This piece covers the top of a spraying machine's mast and the arm that reaches forward from it.

- Mast: a hollow column, 76 mm wide and 55 mm deep at its top.
- Arm: a 2 mm steel channel, open upward, its edges level with the column's top. It runs 274 mm forward from the column's front face and tapers from 74 mm wide there to 36 mm at the tip.
- Load: the arm's tip holds a tall spray bar. When the bar snags, it pushes the tip sideways with 350 N.
- Rain from washing and spray must not fill either hollow.
- 60 a year.

An open channel is weak in twist, and it would hold water. One flat plate over both arm and column cures both: it makes the arm a closed box and ties it directly to the column's top.

I laser-cut it from 3 mm S235. If the plate took the whole side load alone, the moment at the column would be 350 N x 274 mm = 96 N m, and a strip 76 mm wide and 3 mm thick sees 33 MPa. The taper keeps the stress near or below that all the way out.

The outline runs from 36 mm at the tip to 76 mm at the column, then straight back for 55 mm. At the root it stands 1 mm outside the arm on each side. The rear corners are rounded 2 mm. It needs no holes, since it is welded on. The arm does need one: the column shuts its root and the bar's clamp plate its tip, so the cap closes it all round. Without a vent, air heated by the last weld would blow out through the seam, and water that seeps in would stay. I ask the arm's designer for a 4 mm hole in its floor, on the middle line and 20 mm in front of the column, drilled before the cap goes on; it faces down, so it keeps rain out and drains what seeps in.

The part in FreeCAD (millimetres):

```python
"""Mast cap."""

import FreeCAD as App
import Part
from FreeCAD import Vector

SHEET = 3
MAST_Y = -742
COLUMN_TOP_HALF = 38
COLUMN_DEPTH = 55
CLAMP_T = 12
CLAMP_SEAT = 3
CLAMP_BACK = CLAMP_T - CLAMP_SEAT
UPPER_ARM_TIP = 18
BOOM_Y = -1040
BOOM = 30
ARM_L = MAST_Y - BOOM_Y - BOOM / 2 - CLAMP_BACK


def mirrored(points):
    """The right half of an outline, followed by its left half."""
    return [*points, *[(-x, y) for x, y in reversed(points)]]


points = [Vector(x, y, 0) for x, y in mirrored([(UPPER_ARM_TIP, -ARM_L), (COLUMN_TOP_HALF, 0), (COLUMN_TOP_HALF, COLUMN_DEPTH)])]
part = Part.Face(Part.makePolygon(points + points[:1])).extrude(Vector(0, 0, SHEET))

corners = [
    e for e in part.Edges
    if abs(e.CenterOfMass.y - COLUMN_DEPTH) < 1e-6 and abs(e.CenterOfMass.z - SHEET / 2) < 1e-6
]
result = part.makeFillet(2, corners)
Part.show(result)
```
